Children bolt this piece onto a toy workbench, or build with it away from the bench.

- It takes four bolts in a straight row, 37 apart, to match holes in the worktop. Thread 12 mm, heads 22 across.
- On the worktop, the row runs 16 behind the front edge and 29 in front of two slots that must stay open.
- The same pieces are also bolted to 30 mm cubes with two crossing threaded holes. A bolt of 23 should end at the cube's centre, 15 deep. A bolt of 16.5 on the next face must end less than 9 deep.
- Load: 50 N anywhere between the outer holes when it bridges two cubes.
- Indoor use, dropped and chewed; no sharp edges.
- 20,000 a year.

The cube sets the thickness. With 8 mm under the head, the 23 bolt enters exactly 15 and the 16.5 bolt enters 8.5, half a millimetre short of the limit.

Pine is enough for the load. The worst case is 50 N at an inner hole: 1.23 N m on the 13 x 8 of wood beside it, or 9 MPa. So the strip is cut from planed pine with the grain along it, drilled and varnished.

It is 26 wide. The heads then sit 2 inside each edge, 6.5 of wood stays beside each hole, and on the bench the strip lies 3 inside the front edge and well clear of the slots. At 150 long, it runs 19.5 past the outer holes. The holes are 13, one more than the thread, so that a child can line up all four. Corners are rounded 3 and outer edges 1. Drilling alone would leave the rims of the holes square on both faces, which misses the need for no sharp edges, so all eight have a 0.5 chamfer. The mouths are then 14 across, still well covered by the heads of 22.

The part in CadQuery (millimetres):

```python
"""Long strip."""

import cadquery as cq

EDGE = 1
CORNER = 3  # radius of the strip's four corners
BOLT_HOLE = 13
RIM = 0.5  # chamfer on both rims of each hole
ROW_PITCH = 37
ROW_X = [(i - 1.5) * ROW_PITCH for i in range(4)]
STRIP_W = 26
STRIP_T = 8
LONG_STRIP_L = 150


def soften(piece, radius=EDGE):
    """Rounds the outline of a flat piece on both faces."""
    return piece.faces("|Z").edges().fillet(radius)


length = LONG_STRIP_L
width = STRIP_W
thickness = STRIP_T
corner = CORNER
holes = ROW_X

strip = (
    cq.Workplane("XY")
    .box(length, width, thickness, centered=(True, True, False))
    .edges("|Z")
    .fillet(corner)
)
strip = soften(strip)
strip = (
    strip.faces(">Z")
    .workplane(origin=(0, 0, 0))
    .pushPoints([(x, 0) for x in holes])
    .hole(BOLT_HOLE)
    .edges(cq.selectors.RadiusNthSelector(-1))  # the rims, the widest circles of the strip
    .chamfer(RIM)
)

result = strip
```
